The pneumatic valves of a manipulator sit in a sheet-steel cabinet, 380 mm wide and 500 mm high outside, and this part closes its front. Measured from the middle of the opening, two hinges with 10 mm barrels lie along the left edge, 170 mm above and below; at the right a catch on the cabinet's wall begins 171.5 mm out, its back 3.6 mm behind the cabinet's front edge, and a quarter-turn lock with an M22 body and a cam reaching 48 mm from its axis must engage it, the cam lying 24 mm behind the door's front face. The hinges hold the door 2 mm off the cabinet. Air tubes inside bulge 10 mm beyond the cabinet's front edge, a 190 x 140 mm label goes on the outside, people lean on it now and then, and 60 are made a year.

The bulging tubes rule out a flat sheet, and a flat sheet of this size would also flap. A shallow tray solves both. It is laser-cut from 1.5 mm DC01 and folded up on all four sides, with 1.5 mm bend radii, so it needs no forming tool of its own.

The tray is 380 x 500 mm, flush with the cabinet, and 18 mm deep. With the 2 mm gap, its face stands 20 mm ahead of the cabinet's edge, so the cam lies 4 mm behind that edge and passes behind the catch. Less the sheet, that gives 18.5 mm of room for tubes that need 10. The rims also stay clear of the lock's cam, which swings 24 mm behind the face. They stiffen the panel and give the hinges an edge to be welded to. At the corners the walls meet with a 0.2 mm gap.

The lock's 22.4 mm hole is 130 mm right of the middle. From there the cam laps the catch by 6.5 mm. The large plain face leaves room for the label.

The part in OpenSCAD (millimetres):

```openscad
// Door, lying on its outer face at z = 0 with the rims up, so it is seen from inside the cabinet; the origin is the middle of the face, and +x points to the lock's edge.

$fn = 96;

PANEL_THREAD = 22;
CABINET = [380, 500];
SHEET_T = 1.5;
BEND_R = 1.5;
CORNER_GAP = 0.2;
DOOR_DEEP = 18;
LOCK_X = 130;
eps = 0.01;

module rounded_rectangle(width, height, r) {
    offset(r = r)
        square([width - 2 * r, height - 2 * r], center = true);
}

// A sheet with both edges folded up.
module channel_section(width, height, t, r = BEND_R) {
    translate([0, height])
        difference() {
            rounded_rectangle(width, 2 * height, r + t);
            rounded_rectangle(width - 2 * t, 2 * (height - t), r);
            translate([-width, 0])
                square([2 * width, 2 * height]);
        }
}

module hole(d, z0, z1, at = [0, 0]) {
    translate([at[0], at[1], z0 - eps])
        cylinder(d = d, h = z1 - z0 + 2 * eps);
}

// A tray folded from one sheet; its walls meet corner to corner.
module fold_pan(size, deep) {
    flat = [for (v = size) v / 2 - BEND_R - SHEET_T];
    rotate([90, 0, 0])
        linear_extrude(height = 2 * flat[1], center = true)
            channel_section(size[0], deep, SHEET_T);
    rotate([90, 0, 90])
        linear_extrude(height = 2 * flat[0], center = true)
            channel_section(size[1], deep, SHEET_T);

    x = size[0] / 2;
    y = size[1] / 2;
    z = BEND_R + SHEET_T + 1;
    for (s = [-1, 1]) {
        translate([s * (x - SHEET_T / 2), 0, (z + deep) / 2])
            cube([SHEET_T, 2 * (y - SHEET_T - CORNER_GAP), deep - z], center = true);
        translate([0, s * (y - SHEET_T / 2), (z + deep) / 2])
            cube([2 * (x - SHEET_T - CORNER_GAP), SHEET_T, deep - z], center = true);
    }
}

difference() {
    fold_pan(CABINET, DOOR_DEEP);
    hole(PANEL_THREAD + 0.4, 0, SHEET_T, [LOCK_X, 0]);
}
```
